- Closes the fixed end of a vacuum interrupter and ties the ceramic body to the copper terminal stem.
- Datum: inner face of the stem's 34 mm flange, z = 0, with z running into the tube.
- The stem passes through with a 26.7 mm shoulder; its flange seats on the outside of this part.
- A stiffening disc, 54 mm across and 2.5 mm thick with a 27 mm hole, must lie flat inside.
- The far edge lands on a flat copper ring, 54 mm inside and 63 mm outside, at z = 6.5. A brazing wire ring of 60 mm bore goes round it there.
- All joints are vacuum-tight and made near 820 °C.
- Loads: the atmosphere, and 200 N sideways at a point up to 147 mm above the datum, so 29.4 N·m.
- The stem carries 630 A at 50 Hz; the part must not heat from its field.
- Yearly need: 30,000.

A magnetic cap would form an iron ring round 630 A and heat up, so this is 304L, which is non-magnetic and brazes well.

It is a drawn cup, 60 mm across, 6.5 mm high and 1.2 mm thick. At 60 mm the rim stands near the middle of the copper ring and fits the wire ring. The rim is lapped flat, because the braze gap depends on it.

The outer corner radius is 3 mm. That leaves exactly 54 mm of flat floor inside, which is what the stiffening disc needs. The disc lets the cup stay thin enough to draw easily while the pair carries the 29.4 N·m.

The hole is 27 mm, 0.15 mm a side round the stem's shoulder, and is pierced after drawing so that it stays round. The stem's flange then overlaps the floor by 3.5 mm all round for its braze.

The model, in build123d:

```python
"""Fixed cap."""

from build123d import *

CAP_D, CAP_H, CAP_R = 60, 6.5, 3
CAP_T, CAP_HOLE = 1.2, 27


def half_section(*corners):
    """Sketch to revolve about Z, from corners (r, z) or rounded corners (r, z, radius)."""
    with BuildSketch(Plane.XZ) as sketch:
        with BuildLine():
            Polyline([corner[:2] for corner in corners], close=True)
        make_face()
        for r, z, radius in (corner for corner in corners if len(corner) == 3):
            fillet(sketch.vertices().sort_by_distance((r, z, 0))[0], radius)
    return sketch.sketch


def sheet(t, *corners):
    """Section of a wall, t thick, on the left of a line of corners (r, z) and bends (r, z, inside radius)."""
    points = [Vector(*corner[:2]) for corner in corners]
    normals = [Vector(a.Y - b.Y, b.X - a.X).normalized() for a, b in zip(points, points[1:])]
    near, far = [], []
    for (r, z, *bend), before, after in zip(corners, normals[:1] + normals, normals + normals[-1:]):
        across, left = (before + after) * t / (1 + before.dot(after)), before.cross(after).Z > 0
        near.append((r, z, *(radius + t if left else radius for radius in bend)))
        far.append((r + across.X, z + across.Y, *(radius if left else radius + t for radius in bend)))
    return half_section(*near, *reversed(far))


d = CAP_D
h = CAP_H
t = CAP_T
hole = CAP_HOLE
corner = CAP_R

with BuildPart() as part:
    revolve(sheet(t, (hole / 2, 0), (d / 2, 0, corner - t), (d / 2, h)), Axis.Z)

result = part.part
```
